This part is the tilting link of a robot's wrist. It hangs in a fork and holds the motor of the last axis. Origin: where the tilt axis Y meets the tool's axis X.

- Fork: 104 mm between its cheeks, its back wall 95 mm behind the origin.
- Tilt reducer's output at y −47: a pilot 76 mm across, 4 mm proud of the reducer's fixed case, with twelve M4 threads on 57. The case is 90 mm across and ends at y −51. The input shaft, 35 mm across, turns inside the output and ends at y −46.
- Hollow journal at y +47: pilot 68, six M4 screws on 79. The motor's leads come in through its 36 mm bore.
- Zero pin, 6 mm: it comes through the fork's +Y cheek at x −66, z 0, into this part's face at y +47, and holds the tilt at zero.
- Front face at x 72: eight M4 screws on 86, two 4 mm dowels at ±42 on the vertical line.
- The motor goes in from the front: 60 mm square, 140 mm long from x 72. A socket box, 12 mm high and 18 mm wide, stands on its +Y side, from x −16 to 16.
- Peak tilt torque 178 N m.
- Light; 1,000 a year.

I make this a sand casting in aluminium A356-T6, hollow round one core. It is light, and one piece holds all three seats true to each other.

The room is 67 mm square and open at the front, so the motor slides in with 3.5 mm to spare on each side. The rear is closed at x −71, 3 mm behind the motor. A channel on the +Y side lets the socket box pass. That side faces the journal, so the leads reach their plugs straight from its bore.

The outside ends at x −78, with its rear corners bevelled and rounded, so it turns clear of the fork's back wall at 95 mm. On the reducer's side a machined hub stands out to y −50, 1 mm from the reducer's fixed case, and takes 3 mm of the pilot. The twelve screws go in from inside the room, through 9 mm of metal.

CAD program (build123d, mm):

```python
"""Wrist body."""

import functools
import math
from collections import namedtuple
from build123d import *

AHEAD = (1, 0, 0)
NEAR = (0, -1, 0)
FAR = (0, 1, 0)


def facing(origin, way):
    """The plane through origin that looks along way."""
    return Plane(origin, x_dir=FAR if way[0] else AHEAD, z_dir=way)


def polar(radius, *angles):
    return [(radius * math.cos(math.radians(a)), radius * math.sin(math.radians(a))) for a in angles]


def circle_of(count, diameter, start=0.0):
    return polar(diameter / 2, *(start + 360 * k / count for k in range(count)))


FOREARM_LENGTH = 825
STOCK = 3  # left on cast faces that are machined
PITCH = {3: 0.5, 4: 0.7, 5: 0.8, 6: 1.0, 8: 1.25, 10: 1.5, 12: 1.75, 14: 2.0, 16: 2.0}
CLEAR = {3: 3.4, 4: 4.5, 5: 5.5, 6: 6.6, 8: 9, 10: 11, 12: 13.5, 14: 15.5, 16: 18}
Servo = namedtuple("Servo", "frame corner pilot pilot_h pcd screw flange shaft shaft_l key key_l stator brake encoder")
WRIST_SERVO = Servo(60, 80, 50, 3, 70, 5, 7, 14, 30, 5, 20, 85, 33, 22)
SIDE_BOX = (18, 32, 12)
Wave = namedtuple("Wave", "od flange pcd screw body depth output output_z output_pcd bore shaft hub hub_z hub_pcd hub_screw")
J5_GEAR = Wave(115, 9, 102, 4, 90, 27.5, 76, 21, 57, 29, 35, 42, -33.5, 35.5, 3)
PILOT_DEPTH = 3  # the units are ordered with an output that stands proud as a pilot
HAND_FLANGE = 9
GEAR_WEB_Y = 59
J5_SEAT = facing((FOREARM_LENGTH, -GEAR_WEB_Y - J5_GEAR.flange, 0), FAR)  # the unit goes in from outside and bears on the front of its flange
WRIST_HALF, WRIST_REAR, WRIST_NOSE, NOSE_OD, HAND_PLATE = 47, -78, 72, 98, 10
WRIST_HUB = facing((0, J5_SEAT.origin.Y + J5_GEAR.output_z - PILOT_DEPTH, 0), NEAR)
JOURNAL_PILOT = 68
ZERO_PIN = 6
J5_ZERO = 66
Screws = namedtuple("Screws", "size length grip face spots kind", defaults=["ISO4762"])
J5_HUB = Screws(J5_GEAR.screw, 14, 9, J5_SEAT.offset(J5_GEAR.output_z), circle_of(12, J5_GEAR.output_pcd, 15))
JOURNAL_SCREWS = Screws(4, 12, 4, facing((0, WRIST_HALF, 0), FAR), circle_of(6, 79, 30))
J6_CASE = Screws(4, 30, HAND_PLATE + HAND_FLANGE, facing((WRIST_NOSE, 0, 0), AHEAD), circle_of(8, 86, 22.5))
NOSE_DOWELS = [(0, -42), (0, 42)]


def eased(profile):
    """A profile whose points (r, z, chamfer) have become two."""
    points = []
    for before, point, after in zip(profile[-1:] + profile, profile, profile[1:] + profile[:1]):
        for other in (before, after) if len(point) == 3 else ():
            share = point[2] / math.dist(point[:2], other[:2])
            points.append((point[0] + (other[0] - point[0]) * share, point[1] + (other[1] - point[1]) * share))
        points += [point] * (len(point) == 2)
    return points


def spun(profile):
    """The solid of a half section (r, z) about Z."""
    with BuildPart() as solid:
        with BuildSketch(Plane.XZ):
            Polygon(*eased(profile), align=None)
        revolve(axis=Axis.Z)
    return solid.part


def turn(profile, face=Plane.XY, spots=((0, 0),), mode=Mode.ADD):
    solid = spun(profile)
    add([face.location * Pos(*spot) * solid for spot in spots], mode=mode)


def boss(face, d, low, high, spots=((0, 0),), mode=Mode.ADD):
    turn([(0, low), (d / 2, low), (d / 2, high), (0, high)], face, spots, mode)


def bore(face, d, depth, lead=0.0, spots=((0, 0),), above=0.0):
    """A flat-bottomed seat. One with a lead-in is a fit."""
    mouth = [(d / 2, -lead), (d / 2 + lead, 0)] if lead else [(d / 2, above)]
    turn([(0, -depth), (d / 2, -depth), *mouth, (0, above)], face, spots, Mode.SUBTRACT)


def drill(face, spots, d, depth):
    turn([(0, -depth - 0.18 * d), (d / 2, -depth), (d / 2, 0), (0, 0)], face, spots, Mode.SUBTRACT)


def ream(face, spots, d, depth):
    """A dowel hole, H7, in a pilot hole that runs a little deeper."""
    pilot = d / 2 - 0.1
    turn([(0, -depth - 1 - 0.36 * pilot), (pilot, -depth - 1), (pilot, -depth), (d / 2, -depth), (d / 2, -0.3), (d / 2 + 0.3, 0), (0, 0)], face, spots, Mode.SUBTRACT)


def tap(screws, depth=None, pitch=None):
    """Threads for these screws, two pitches past their tips, in holes two pitches deeper still."""
    pitch = pitch or PITCH[screws.size]
    depth, core = depth or screws.length - screws.grip + 2 * pitch, round(screws.size - pitch + 0.01, 1) / 2
    floor = depth + 2 * pitch
    turn([(0, -floor - 0.36 * core), (core, -floor), (core, -depth), (screws.size / 2, -depth), (screws.size / 2, 0), (0, 0)], screws.face, screws.spots, Mode.SUBTRACT)


def slab(face, size, radius, low, high, mode=Mode.ADD):
    with BuildSketch(face.offset(low)) as outline:
        RectangleRounded(*size, radius)
    extrude(outline.sketch, amount=high - low, dir=face.z_dir, mode=mode)


def pocket(face, size, radius, depth, above=0.0):
    """A milled rectangle with the cutter's corners."""
    slab(face, size, radius, -depth, above, Mode.SUBTRACT)


def layered(outline, layers, face=Plane.XY, ruled=True):
    """A solid through layers (height, inset) of an outline."""
    return Solid.make_loft([face.offset(height) * outline(inset) for height, inset in layers], ruled)


def wrist_outline(inset):
    with BuildSketch() as shape:
        r, rear, front = NOSE_OD / 2 - 1 - inset, WRIST_REAR + inset, WRIST_NOSE - 12 - inset
        Polygon((rear, 10 - r), (-30, -r), (front, -r), (front, r), (-30, r), (rear, r - 10), align=None)
        fillet(shape.vertices(), 12 - inset)
    return shape.wire()


@functools.cache
def wrist_skin():
    with BuildPart() as skin:
        add(layered(wrist_outline, [(-WRIST_HALF, 1.5), (0, 0), (WRIST_HALF, 1.5)], Plane.XZ))
        turn([(0, 0), (NOSE_OD / 2, 0), (NOSE_OD / 2, -19), (NOSE_OD / 2 - 8, -27), (0, -27)], J6_CASE.face)
        turn([(0, 0), (J5_GEAR.output / 2 + 5, 0), (J5_GEAR.output / 2 + 6, -8), (0, -8)], WRIST_HUB)
    return skin.part


@functools.cache
def wrist_room():
    with BuildPart() as room:
        slab(J6_CASE.face, (WRIST_SERVO.frame + 7, WRIST_SERVO.frame + 7), 12, WRIST_REAR + 7 - WRIST_NOSE, 10)
        fillet(room.edges().group_by(Axis.X)[0], 4)
        boss(JOURNAL_SCREWS.face, JOURNAL_PILOT - 2 * STOCK, -25, 10)
        slab(facing((WRIST_NOSE, WRIST_SERVO.frame / 2, 0), AHEAD), (2 * SIDE_BOX[2] + 3, SIDE_BOX[0] + 4), 3, -WRIST_NOSE, 10)  # way for the motor's socket box
    return room.part


with BuildPart() as wrist:
    add(wrist_skin())
    add(wrist_room(), mode=Mode.SUBTRACT)
    seat = WRIST_HUB.offset(-PILOT_DEPTH)
    bore(WRIST_HUB, J5_GEAR.output, PILOT_DEPTH, 0.5)
    bore(seat, J5_GEAR.shaft + 3, 2)
    drill(seat, J5_HUB.spots, CLEAR[J5_HUB.size], J5_HUB.grip + 1)
    pocket(facing((-15, WRIST_HALF, 0), FAR), (150, 120), 8, 0, STOCK + 2)
    bore(JOURNAL_SCREWS.face, JOURNAL_PILOT, 24, 0.5)
    bore(facing(seat.offset(-J5_HUB.grip).origin, FAR), 8, 0, spots=J5_HUB.spots, above=14)
    tap(JOURNAL_SCREWS)
    tap(J6_CASE)
    ream(J6_CASE.face, NOSE_DOWELS, 4, 7)
    ream(JOURNAL_SCREWS.face, [(-J5_ZERO, 0)], ZERO_PIN, 8)

result = wrist.part
```
